Grit thrown up by a cart's drive wheel must stay out of the electronics beside it. This cover goes over the wheel and comes away with the steel side skirt. Measure x from the wheel's axis, z from the floor and y inward from the skirt's inner face. The wheel is 130 mm in diameter, spans y 18.5 to 68.5 and moves 8 mm up and down. A swing arm at y 88.5 moves with the wheel and closes the inner side only from about z 35 to about z 100, sloping down to z 67 at the front wall. The hood over the arm has its underside at z 145. The base plate's top is at z 25, with an opening to x ±68. A ledge on the skirt has its underside at z 143. On one side of the cart a door latch turns about x 113, z 74; its cam sweeps a 44 mm radius, within 4 mm of the skirt. There is no load but grit and shaking. 400 are needed a year.

Height decides this part. The wheel rises to z 138 and the ledge starts at 143, so wall and clearances share 5 mm. A 1.5 mm sheet with its underside at z 141 leaves 3 mm over the wheel and 0.5 mm under the ledge. DC01 welds to the skirt and bends easily, so the cover is a plain channel: laser-cut, with two bends.

The walls are 138 mm apart inside, which gives the wheel 4 mm at front and back. They end 1 mm above the base plate, beside its opening, so the skirt comes off sideways without lifting. The channel is 85.5 mm deep and stops 3 mm short of the swing arm, which so far forms only the lower part of its inner wall. At the brief's height the arm leaves the end open above it for 39 to 42 mm, and for 74 mm at the front wall, which lets grit through to the electronics. An end wall on the cover would catch the wheel when the skirt comes off, so the arm's designer is asked to raise its plate to z 132 across x ±70, where it still clears the hood by 2 mm when the arm rocks up. When the arm rocks down, the plate's front corner sinks to z 121, so the hood's designer is asked for an angle of soft 1.5 mm rubber, as long as the cover is wide and glued under the hood. It hangs in the 3 mm gap down to z 117, which is 4 mm below that corner and 2 mm above the hub's flange at its highest. Its glued leg points outward over the cover, with 1 mm to spare; over the arm it would take 1.5 mm of the plate's 2 mm. The cover needs both pieces to keep the grit out. Neither is drawn yet, and the cover isn't to be made before both are. Under the arm about 10 mm stay open for its travel, a weak spot low down, where the cart's fan blows air out.

The latch's cam would cut into one wall, so that wall has a notch 6 mm deep and 50 mm high at the skirt. The other side of the cart uses the same piece, turned round.

The part in CadQuery (millimetres):

```python
"""Wheel arch. It is welded to a side skirt and comes off with it; the swing arm shuts only the lower part of its inner end until it is raised to z 132 and a rubber angle hangs under the hood.

x = 0 is the wheel's axis, with the latch at +x, and z = 0 the floor; y runs outward here, and the skirt's inner face is y = 323.5.
"""

import cadquery as cq

SKIN = 1.5
FRAME_T = 5
BODY_W = 650
SIDE = BODY_W / 2
GROUND_CLEARANCE = 20
BASE_TOP = GROUND_CLEARANCE + FRAME_T
ARCH_INSIDE, ARCH_Y, ARCH_TOP, ARCH_NOTCH = 138, 238, 141, (6, 56, 106)  # the notch passes the door's latch
LOW = (True, True, False)


wall, low, (depth, start, end) = (ARCH_INSIDE + SKIN) / 2, BASE_TOP + 1, ARCH_NOTCH
length = SIDE - SKIN - ARCH_Y

inside = (
    cq.Workplane("XY", origin=(0, ARCH_Y, low))
    .box(ARCH_INSIDE, length, ARCH_TOP - low, centered=(True, False, False))
    .edges("|Y and >Z")
    .fillet(SKIN)
)
notch = cq.Workplane("XY", origin=(wall, SIDE - SKIN, start)).box(2 * SKIN, 2 * depth, end - start, centered=LOW)

arch = (
    cq.Workplane("XY", origin=(0, ARCH_Y, low))
    .box(ARCH_INSIDE + 2 * SKIN, length, ARCH_TOP + SKIN - low, centered=(True, False, False))
    .edges("|Y and >Z")
    .fillet(2 * SKIN)
    .cut(inside)
    .cut(notch)
)

result = arch
```
